- Keeps fingers, bristles and grit out of a toothed belt drive on a scrubbing deck; wet with detergent.
- Datum: roller axis on the deck's end plate; y along the belt toward the motor, z out from the plate, x to the right seen from outside. Millimetres.
- Pulleys: 61.5 across the flanges at y 0, 23.3 at y 115.4; they and their hubs reach z 25. The motor turns at 3,000 rpm.
- M4 threads in the plate at (−47, 50) and (47, 123).
- Also on the plate: the other roller's cover plate, 4 thick and drawn straight out, whose near edge runs from (37, 12) to (40, 100); and, at one of the robot's two ends, a spray tube of 10 at (−59, 22), with a rubber plug of 11 on its end, 13 out.
- The floor is 50 below the roller axis. "Down" points 26.8° to the right of −y. Nothing may come nearer than 15 to the floor.
- A door's inner face is about 56 out from the plate.
- Two per robot, 3,000 a year.

Stainless 304, 1.5 mm thick, stands in detergent without paint, and a laser-cut blank folded to a hat needs no tool of its own. The side walls stand 70 mm apart, middle to middle, which leaves 3.5 mm beside the large pulley's flanges. The face clears the hubs by about 2 mm. A flap closes each end. The lower one stands at y −33, and a left wall that stopped at y −22 would leave a slot 11 mm wide beside it, enough for a fingertip, 10 mm from the large pulley. So that wall and the face beside it run on to y −29; the slot is under 5 mm, as at the upper end, and the pulley almost 14 mm behind it.

The floor decides the lower end. A full square corner there would hang 46 mm below the roller's axis, only 4 mm off the floor. So the corner that faces the floor is cut away. Left open, it would be 35 mm wide, with the large pulley's rim 2 to 3 mm below the face's edge, 19 mm off the floor, where a finger slid under the guard can touch it. So the face is carried down there and folded in as a third flap, 27 mm wide and level with the floor, its middle 33 mm below the roller's axis. That clears the pulley by 1.5 mm and the floor by 16 mm, and leaves slots under 4 mm beside the flap. The gaps along the plate must be narrow as well: at the lower flap and the side walls the pulley's rim is only 3 mm and under 6 mm behind them. ISO 13857 asks for 10 mm behind a slot of 4 to 6 mm, but only 2 mm behind a narrower one. So the lower flap, the side walls' trimmed edges and the third flap all end 3.5 mm off the plate; grit still falls out there. The upper flap can end almost 6 mm off, as the small pulley is 11 mm behind its outer face.

The hat's brims are trimmed to two short feet, one round each M4 screw, on opposite sides of the belt. From y 25, the left foot's corner would be only 0.3 mm from the spray tube and catch the tube's plug as the guard is drawn off. So it starts at y 30, which clears the plug by over 3 mm. Two screws free the guard for a belt change.

CAD program (FreeCAD, mm):

```python
"""Belt guard. Along y from the roller's axis to the motor's; z counts from the robot's middle, so the end plate's outer face is at END_OUT, 226.
A flap at each end, and a third across the corner that faces the floor."""

import math
import FreeCAD as App
import Part
from FreeCAD import Vector


def bent(origin, way, path, t):
    """The section of a sheet of thickness t, bent along the middle line path with an inner radius of t.
    It stands upright at origin; the path counts along way and z."""
    path = [Vector(x, y, 0) for x, y in path]
    ways = [(b - a).normalize() for a, b in zip(path, path[1:])]
    sides = [Vector(-w.y, w.x, 0) for w in ways]
    edges, starts, ends = [], [], []
    for side in (1, -1):
        point = path[0] + sides[0] * (side * t / 2)
        starts.append(point)
        for p, a, b in zip(path[1:], sides, sides[1:]):
            turn = math.copysign(1, a.cross(b).z)
            r = t if turn == side else 2 * t
            centre = p + (a + b) * (turn * 1.5 * t / (1 + a.dot(b)))
            first = centre - a * (turn * r)
            middle = centre - (a + b).normalize() * (turn * r)
            last = centre - b * (turn * r)
            edges.append(Part.LineSegment(point, first).toShape())
            edges.append(Part.Arc(first, middle, last).toShape())
            point = last
        ends.append(path[-1] + sides[-1] * (side * t / 2))
        edges.append(Part.LineSegment(point, ends[-1]).toShape())
    edges.append(Part.LineSegment(*starts).toShape())
    edges.append(Part.LineSegment(*ends).toShape())
    section = Part.Face(Part.Wire(Part.sortEdges(edges)[0]))
    up = Vector(0, 0, 1)
    section.Placement = App.Placement(origin, App.Rotation(way, up, way.cross(up), "XYZ"))
    return section


def holes(z, depth, *sets):
    """Round holes through depth on each side of z: sets of (diameter, places)."""
    return [Part.makeCylinder(d / 2, 2 * depth, Vector(x, y, z - depth)) for d, spots in sets for x, y in spots]


def windows(z, depth, *sets):
    """Openings through depth on each side of z: (x, y, width, height)."""
    return [Part.makeBox(w, h, 2 * depth, Vector(x - w / 2, y - h / 2, z - depth)) for x, y, w, h in sets]


COVER_T = 1.5
DECK_HALF = 222
END_T = 4
ROLLER_D = 100
ROLLER_GAP = 104
ROLLER_Z, DECK_MOTOR_Z = ROLLER_D / 2, 153
END_OUT, GUARD_RISE = DECK_HALF + END_T, 28
BELT_WAY = Vector(ROLLER_GAP / 2, DECK_MOTOR_Z - ROLLER_Z, 0).normalize()
BELT_SPAN = math.hypot(ROLLER_GAP / 2, DECK_MOTOR_Z - ROLLER_Z)
GUARD_FEET = [(-47, 50), (47, 123)]  # across and along the belt
GUARD_GAP = 3.5  # between the end plate and the edges near the large pulley: grit falls out, no fingertip gets in
GUARD_CORNER = [(4, -40), (40, -40), (40, -17.5), (29, -17.5), (4, -29)]  # cut away, as it would almost touch the floor; the third flap closes it

foot, face, low, high = END_OUT + COVER_T / 2, END_OUT + GUARD_RISE, -29, BELT_SPAN + 18
rise = Vector(-BELT_WAY.x, BELT_WAY.y, 0)  # the height over the roller's axis
level = Vector(BELT_WAY.y, BELT_WAY.x, 0)  # along the floor

guard = bent(Vector(0, high, 0), Vector(1, 0, 0), [(-55, foot), (-35, foot), (-35, face), (35, face), (35, foot), (55, foot)], COVER_T).extrude(Vector(0, low - high, 0))
guard = guard.cut(windows(END_OUT, GUARD_GAP, (-46, -20, 26, 100), (-46, 125, 26, 100), (46, 38, 26, 150)))

flap = bent(Vector(-31, 0, 0), Vector(0, 1, 0), [(-33, END_OUT + GUARD_GAP), (-33, face), (0, face)], COVER_T).extrude(Vector(51, 0, 0))
guard = guard.fuse(flap).removeSplitter()
flap = bent(Vector(-31, 0, 0), Vector(0, 1, 0), [(high - 10, face), (high + 4, face), (high + 4, foot + 5)], COVER_T).extrude(Vector(62, 0, 0))
guard = guard.fuse(flap).removeSplitter()

corner = Part.makePolygon([Vector(x, y, END_OUT) for x, y in GUARD_CORNER + GUARD_CORNER[:1]])
guard = guard.cut(Part.Face(corner).extrude(Vector(0, 0, GUARD_RISE + COVER_T)))
flap = bent(level * -8, rise, [(-33, END_OUT + GUARD_GAP), (-33, face), (0, face)], COVER_T).extrude(level * 27)  # the third flap
guard = guard.fuse(flap).removeSplitter()

guard = guard.cut(holes(END_OUT, 2, (4.5, GUARD_FEET)))

result = guard.removeSplitter()
Part.show(result)
```
